The core joins ten magnets to the shaft of a 100 W servo motor and closes their magnetic circuit.

Requirements, from the shaft's axis:
- Magnets: flat-backed, 5.8 mm wide, 25.5 mm long and 2.3 mm thick at the middle, 2.4 g each, bonded on at even angles. Their crowns must reach a radius of 12.0 mm
- Shaft: ground seat 12.02 mm across and 25.5 mm long; the core is pushed on from one end
- Torque 1.1 N m at peak, in both directions, without slip
- Speed up to 6,700 rpm
- Magnets must be easy to set square and evenly spaced
- 100,000 a year

One section runs the whole length, in steel that must carry flux: that is a pressed and sintered part. Only the bore is then machined, ground to 12.00 mm, because the press fit depends on it.

The 0.02 mm of interference needs no key. At a friction of 0.1, 1.1 N m asks for about 2 MPa of contact pressure, and the fit gives many times that. A 0.4 mm lead-in at one end starts the core straight.

Ten flats lie 9.7 mm from the axis, so a 2.3 mm magnet reaches 12.0 mm. Each flat is 5.88 mm wide, 0.04 mm a side more than the magnet. Low ribs between them rise about 0.3 mm above the flats' edges: enough to space the magnets, and too low to short much flux from pole to pole.

The adhesive has an easy task. At 6,700 rpm a magnet pulls with about 13 N on 148 mm², or 0.09 MPa.

The model, in build123d:

```python
"""Rotor core."""

from build123d import *

BOND = 0.04
POLES = 10
ROTOR_L = 25.5
MAGNET_W = 5.8
MAGNET_SEAT = 9.7
RIB_H = 0.7
CORE_BORE = 12
CORE_LEAD_IN = 0.4


def half_section(points):
    """A face to revolve about z, from corners (radius, z) or (radius, z, corner radius)."""
    with BuildSketch(Plane.XZ) as section:
        Polygon(*[p[:2] for p in points], align=None)
        for r, z, size in (p for p in points if len(p) == 3):
            fillet(section.vertices().sort_by_distance((r, z, 0))[0], size)
    return section.sketch


def rotor_outline():
    """Ten flats, with a low rib between each two magnets."""
    with BuildSketch() as outline:
        Circle(MAGNET_SEAT + RIB_H)
        with PolarLocations(MAGNET_SEAT, POLES):
            Rectangle(2, MAGNET_W + 2 * BOND, align=(Align.MIN, Align.CENTER), mode=Mode.SUBTRACT)
    return outline.sketch


with BuildPart() as core:
    extrude(rotor_outline(), ROTOR_L)
    bore = CORE_BORE / 2
    revolve(half_section([(0, 0), (bore + CORE_LEAD_IN, 0), (bore, CORE_LEAD_IN), (bore, ROTOR_L), (0, ROTOR_L)]), mode=Mode.SUBTRACT)

result = core.part
```
